- Closes and pulls a robot's battery drawer. Outdoors. The robot is IP54, but the bay behind the door is drained, not sealed; the battery has its own sealed case.
- Datum: tray's rear face, centre line, bay floor.
- Opening: 169 mm wide, 70 high. The shell's face, which it continues, lies 29 mm behind the datum at lock height.
- Tray: two screws at y ±62, height 21; its wall is 32 high.
- Battery: its rear face lies 5.5 mm ahead of the datum and reaches 67 high. It may take pressure, but tray and pack scatter by 1 mm.
- Cam lock at height 37: M16 with flats 14 apart, flange 20 across. Its 42 mm cam turns between upright and level, 9 to 13 mm behind the datum, and bears on a keeper at height 72.5.
- Fingers come from below through a slot 70 mm wide, up to 27 mm behind the datum; dirt mustn't follow them to the battery.
- Pull on the locked door: 150 N.
- 300 a year.

Locked, the door is held at the cam, 51.5 mm above its two screws, so a pull tilts it about them. A plain panel would bend. I let it lean on the battery instead: two posts, 41 mm above the screws, share 150 x 71 / 41 = 260 N when fingers pull at the door's lower edge, 71 mm below the cam's hold. They stop 1.1 mm short of the pack, which takes up the scatter. At y ±44 and height 62 they clear the swinging cam by about 3 mm.

Posts, ribs, bosses and a curved face in one piece call for moulding, in ASA for the sun. The wall is 4 mm. Four ribs, 2.4 mm thick, lead the load from the lock to the posts. The posts are 10 mm across and cored to 5.6, so that they don't sink the face.

The lock sits in a hole with two flats, so the key can't turn it. A hood with 2.6 mm walls closes the finger pocket toward the battery. Hollow bosses take tapping screws from the tray.

CAD program (build123d, mm):

```python
"""Battery door. A hood on its back closes the finger pocket toward the battery bay. Ribs lead the lock's load into two posts,
which meet the pack's rear face and stop the door as it tilts on its screw bosses.
Drawn in the robot's frame: x runs rearward and z up, and the brief's datum lies at x = 307, y = 0, z = 98"""

import functools
import math
from build123d import *

FLOOR_Z = 92
BODY_X, BODY_A, BODY_B = -3, 347, 264
SIDE_R, END_R, CORNER_R = 6000, 2400, 88
WALL = 3
DRAFT = 1.5
LOWER_TOP = 296
LOWER_INSET = 3.5
BILGE_R = 24
HATCH_TOP = 168
LOCK_Z = 135
LOCK_X = 336
LOCK_D = 16
LOCK_FLATS = 14
DOOR_T = 4
DOOR_POST_Y, DOOR_POST_Z, DOOR_POST_D, DOOR_POST_CORE, DOOR_POST_GAP = 44, 160, 10, 5.6, 1.1  # the posts stand outside the cam's swing, and their gap takes up the scatter of tray and pack
DOOR_RIB_X, DOOR_RIB_AT, DOOR_RIB_T = 323, 16, 2.4  # the ribs end behind the cam, and leave room for a socket on the lock's nut
HOOD_Y = 40
HOOD_TOP = 121
HOOD_WALL = 2.6
STEEL = 3
CHASSIS_Z = FLOOR_Z + WALL
BAY_Z = CHASSIS_Z + STEEL
DRAWER_T = 1.5
DRAWER_X0 = -28
DRAWER_X1 = 307
DRAWER_Y = 83
DRAWER_SCREWS = [(-62, 119), (62, 119)]
PACK = (328, 154, 66)


def rod(d, z0, z1, spots=((0, 0),), plane=Plane.XY, mode=Mode.ADD):
    with Locations(*[plane.location * Pos(x, y, (z0 + z1) / 2) for x, y in spots]):
        Cylinder(d / 2, abs(z1 - z0), mode=mode)


def bore(d, z0, z1, spots=((0, 0),), plane=Plane.XY):
    rod(d, z0, z1, spots, plane, Mode.SUBTRACT)


def outline(corners):
    """A polygon of (x, y) or (x, y, edge): a positive edge is a chamfer, a negative one a radius."""
    with BuildSketch(mode=Mode.PRIVATE) as shape:
        with BuildLine():
            Polyline([c[:2] for c in corners], close=True)
        make_face()
        for x, y, edge in (c for c in corners if len(c) > 2):
            corner = shape.vertices().sort_by_distance((x, y, 0))[0]
            chamfer(corner, edge) if edge > 0 else fillet(corner, -edge)
    face = shape.sketch.face()
    return face if face.normal_at().Z > 0 else -face


@functools.cache
def plan(inset, flare=0):
    a, b, side, end, corner = (size - inset for size in (BODY_A + flare / 2, BODY_B, SIDE_R, END_R, CORNER_R))
    x, y, middle = a, b, BODY_X + flare / 2
    for _ in range(8):
        x = a - end + math.sqrt(end ** 2 - y ** 2)
        y = b - side + math.sqrt(side ** 2 - x ** 2)
    with BuildSketch(mode=Mode.PRIVATE) as shape:
        with BuildLine():
            for s in (1, -1):
                ThreePointArc((middle + s * x, -s * y), (middle + s * a, 0), (middle + s * x, s * y))
                ThreePointArc((middle + s * x, s * y), (middle, s * b), (middle - s * x, s * y))
        make_face()
        fillet(shape.vertices(), corner)
    return shape.sketch.face()


def level(z, inset, flare=0):
    return Pos(0, 0, z) * plan(inset, flare)


def lean(height, degrees):
    return height * math.tan(math.radians(degrees))


@functools.cache
def lower_hull(wall):
    with BuildPart() as form:
        loft([level(z, LOWER_INSET + wall + lean(LOWER_TOP - z, DRAFT)) for z in (FLOOR_Z + wall, LOWER_TOP + 16)], ruled=True)
        fillet(form.faces().sort_by(Axis.Z)[0].edges(), BILGE_R - wall)
    return form.part


def window(u0, u1, v0, v1, r):
    return outline([(u0, v0, -r), (u1, v0, -r), (u1, v1, -r), (u0, v1, -r)])


def rearward(face, x0, x1, draft=1, mode=Mode.ADD):
    """A face of the rear view, drawn from x0 to x1 and narrowing by the draft."""
    extrude(Plane.YZ.offset(x0) * (face if x1 > x0 else -face), abs(x1 - x0), taper=draft, mode=mode)


def discs(d, spots):
    with BuildSketch(mode=Mode.PRIVATE) as shape, Locations(*spots):
        Circle(d / 2)
    return shape.faces()


def double_d(play):
    with BuildSketch(mode=Mode.PRIVATE) as shape:
        Circle((LOCK_D + play) / 2)
        Rectangle(LOCK_FLATS + play, 2 * LOCK_D, mode=Mode.INTERSECT)
    return shape.sketch.face()


outer, inner, far, foot = lower_hull(0), lower_hull(DOOR_T), LOCK_X + 8, BAY_Z - 1
root, half = lower_hull(WALL), DOOR_RIB_T / 2
posts, post_end = [(side * DOOR_POST_Y, DOOR_POST_Z) for side in (-1, 1)], DRAWER_X0 + DRAWER_T + PACK[0] + DOOR_POST_GAP
ribs = [(-y, y, z - half, z + half) for y, z in ((DOOR_POST_Y, DOOR_POST_Z), (DOOR_RIB_AT, LOCK_Z + DOOR_RIB_AT))]
ribs += [(y - half, y + half, HOOD_TOP - half, DOOR_POST_Z) for y in (-DOOR_RIB_AT, DOOR_RIB_AT)]
with BuildPart() as hood:
    rearward(outline([(-HOOD_Y, foot), (HOOD_Y, foot), (HOOD_Y, HOOD_TOP, -2 * HOOD_WALL), (-HOOD_Y, HOOD_TOP, -2 * HOOD_WALL)]), LOCK_X, DRAWER_X1, 0.6)
    rearward(window(HOOD_WALL - HOOD_Y, HOOD_Y - HOOD_WALL, 60, HOOD_TOP - HOOD_WALL, HOOD_WALL), LOCK_X, DRAWER_X1, -0.6, Mode.SUBTRACT)
    add(root, mode=Mode.INTERSECT)
with BuildPart() as door:
    rearward(window(-DRAWER_Y, DRAWER_Y, BAY_Z + 1, HATCH_TOP - 0.5, 4), DRAWER_X1, far)
    add(outer, mode=Mode.INTERSECT)
    add(inner, mode=Mode.SUBTRACT)
    add(hood.part)
    for boss in discs(8.4, DRAWER_SCREWS):
        rearward(boss, LOCK_X - 2, DRAWER_X1, 0.6)
    for pilot in discs(3.4, DRAWER_SCREWS):
        rearward(pilot, DRAWER_X1, LOCK_X - 5, 0.5, Mode.SUBTRACT)
    for y0, y1, z0, z1 in ribs:
        rearward(outline([(y0, z0), (y1, z0), (y1, z1), (y0, z1)]), LOCK_X - 2, DOOR_RIB_X, 0.6)
    for post in discs(DOOR_POST_D, posts):
        rearward(post, LOCK_X - 2, post_end, 0.6)
    for core in discs(DOOR_POST_CORE, posts):
        rearward(core, post_end, LOCK_X - DOOR_T, 0.5, Mode.SUBTRACT)
    rearward(*discs(26, [(0, LOCK_Z)]), LOCK_X - 1, LOCK_X - DOOR_T)
    bore(21, LOCK_X, far, [(0, LOCK_Z)], Plane.YZ)
    rearward(Pos(0, LOCK_Z) * double_d(0.4), LOCK_X, LOCK_X - DOOR_T, mode=Mode.SUBTRACT)

result = door.part
```
